Each of two small gear shafts in a robot's wrist runs in a pair of ball bearings. This piece sits on the shaft between them. Datum: its end toward the gears.

- Shaft: 15.01 mm, ground.
- Bearings: 15 × 28 × 7 mm, inner rings pressed on. Their facing sides must stand 12 mm apart, and the piece may touch only the inner rings.
- On one of the shafts an 18 × 26 × 6 mm lip seal, 4 to 10 mm from the datum, runs on the piece. It keeps grease on the gears' side from reaching the outer bearing and a dry belt.
- Grease must not creep along the shaft either.
- Up to about 4,200 rpm, both ways.
- Both shafts take the same piece, so 600 are made yearly.

The seal decides the surface. Its lip runs at π × 0.018 × 4,200 / 60 = 4 m/s, which would wear a groove in soft steel. So the sleeve is C45, turned from bar, hardened, and ground on its 18 mm outside.

The length is 12 mm, with both ends faced, because it alone sets the distance between the inner rings as they are pressed home. At 18 mm it bears on those rings and stays clear of the outer ones.

The bore is ground to 15.03 mm, 0.02 mm over the shaft. It slides on without a press and still runs true under the lip. That gap could leak, so the sleeve is set in sealant. The wall is about 1.5 mm. Small 0.3 mm chamfers keep the ends from burring. They start at 17.4 mm, too wide to lead the sleeve into the seal: its lip wants a lead-in from about 16 mm, which would leave the end only 0.2 mm to bear on. So a smooth plug, tapered from 16 to 18 mm, goes through the lip just ahead of the sleeve, and comes out on the gears' side before the shaft goes in.

CAD program (CadQuery, mm):

```python
"""Bearing spacer."""

import cadquery as cq

GRIP, SLIP = 0.01, 0.02     # interference of a bearing's inner ring, play of the spacer on the shaft

CARRIER_Z = (32, 58)

SHAFT_BEARING, SPACER_D = (15, 28, 7), 18   # 6902 C3; only the inner rings are pressed, with a spacer between them
SHAFT_SEAT_D = SHAFT_BEARING[0] + GRIP
SPACER_L, SPACER_BORE = CARRIER_Z[1] - CARRIER_Z[0] - 2 * SHAFT_BEARING[2], SHAFT_SEAT_D + SLIP

# The outside and the bore, with the outer corners of both broken by a lead-in
result = (
    cq.Workplane("XY")
    .circle(SPACER_D / 2)
    .circle(SPACER_BORE / 2)
    .extrude(SPACER_L)
    .faces("<Z or >Z")
    .edges()
    .chamfer(0.3)
)
```
